- Needed: 300 a year of the left side window of a microbiological safety cabinet. People look in through it, and up to three hoses of 25 mm pass through it while the front is shut.
- Measure x forward from the cabinet's back and h up from the shell's lower edge. The front plane stands at x 755 mm at h 0 and leans back 9°.
- It closes, airtight and from outside, an opening in a steel wall, bounded by x 298, h 22, h 735 and a line 25 mm behind the front plane.
- It sits in a recess: floor at h 12 with two 2 mm rubber blocks on it, a steel post 16 mm behind the front plane, rear face at x 255, ceiling at h 798.5.
- Unused hose holes are shut with bought grommets for a 30 mm hole. The work surface is at h 15.
- Wiped with 70% ethanol, fumigated, 15 to 35 °C.

Clear sight through years of ethanol and wiping points to glass, which neither crazes nor scratches as clear plastics do. I take 6 mm soda-lime glass. It is cut, drilled and edge-ground first and toughened last, because toughened glass shatters if it is drilled.

The outline overlaps the wall's opening by 8 mm all round, where it is bonded on. That makes it 729 mm high, 446 mm wide at the bottom and 330 mm at the top. It stands on the blocks 2 mm above the recess floor and stays 1 mm clear of the post, so no edge touches steel. Corners are rounded to 5 mm. The weight is about 0.28 m² x 6 mm x 2.5 kg = 4.2 kg.

Three 30 mm holes suit the grommets and leave 2.5 mm round a centred hose. They lie in a row 145 mm above the work surface, 90 mm apart. This leaves 60 mm of glass between them and more than 90 mm to any edge.

CAD program (OpenSCAD, mm):

```openscad
// Left pane.

$fn = 96;

LEAN = 9;
FRONT_X = 755;
CEILING = 735;
WINDOW_X = 298;
WINDOW_SILL = 22;
WINDOW_POST = 25;
PANE_LAP = 8;
GLASS = 6;
PORTS = [for (k = [0:2]) [420 + 90 * k, 160]];
PORT = 30;

// The point of the sloped front at a height, or of a plane that far out of it.
function front(h, out = 0) = [FRONT_X - h * tan(LEAN) + out / cos(LEAN), h];

// The side window's outline, grown by a lap.
function window(grow) = [
    [WINDOW_X - grow, WINDOW_SILL - grow],
    front(WINDOW_SILL - grow, grow - WINDOW_POST),
    front(CEILING + grow, grow - WINDOW_POST),
    [WINDOW_X - grow, CEILING + grow]
];

linear_extrude(height = GLASS)
    difference() {
        offset(r = 5) offset(delta = -5) polygon(window(PANE_LAP));
        for (port = PORTS)
            translate(port) circle(d = PORT);
    }
```
